- A bench machine extracts DNA with magnetic beads. Its 32 rods dip into disposable closed sleeves, and beads gather outside the sleeve tips. This part encloses the magnet at a rod's lower end and joins it to the stem.
- Stem: 4 mm in diameter, ending in a flat shoulder, which is the datum. A spigot 3.06 mm in diameter reaches 8 mm below it.
- Magnet: neodymium, 3 mm in diameter and 12 mm long, 0.6 g. It must sit as near the tip as possible and stay dry.
- Sleeve: 4.6 mm bore with a hemispherical end. Its lowest point is 22.4 mm below the shoulder in work and 21.9 mm at the end stop. The rod mustn't touch it.
- Load: the magnet's weight, and wiping by gloved hands.
- Environment: 70% ethanol, UV, splashes of reagent.
- 9,600 a year.

The magnet works through whatever covers it, so the cover has to be thin and non-magnetic. I turn a closed cap from 316 stainless, which resists the splashes and doesn't short the field as a magnetic steel would.

- **Outside:** 4 mm, flush with the stem. That leaves 0.3 mm a side in the sleeve.
- **Bore:** 3.1 mm, so the walls are 0.45 mm. The magnet has 0.05 mm a side for glue, and the spigot has 0.02 mm, which keeps cap and stem in line.
- **Length:** magnet and spigot take 12 + 8 = 20 mm. The bore is 20.5 mm deep, which leaves 0.5 mm for glue. With a 0.5 mm floor the cap is 21 mm long.
- **Tip:** a 0.4 mm chamfer. At the end stop a sharp corner would lie 2.44 mm from the centre of the sleeve's 2.3 mm radius and strike it. The chamfer brings that to 2.24 mm.

The cap is tumbled and passivated.

The model, in build123d:

```python
"""Rod cap. It stands on its closed tip at z = 0; the stem's shoulder, the brief's datum, meets its open end at z = 21."""

from build123d import *

ROD_D = 4
CAP_L = 21
CAP_BORE = 3.1
CAP_FLOOR = 0.5
CAP_EDGE = 0.4
LOW, HIGH = (Align.CENTER, Align.CENTER, Align.MIN), (Align.CENTER, Align.CENTER, Align.MAX)
CUT = Mode.SUBTRACT


def bore(places, d, depth, mode=CUT):
    with Locations(*places):
        Cylinder(d / 2, depth, align=HIGH, mode=mode)


with BuildPart() as cap:
    Cylinder(ROD_D / 2, CAP_L, align=LOW)
    chamfer(cap.edges().sort_by(Axis.Z)[0], CAP_EDGE)
    bore([Pos(0, 0, CAP_L)], CAP_BORE, CAP_L - CAP_FLOOR)

result = cap.part
```
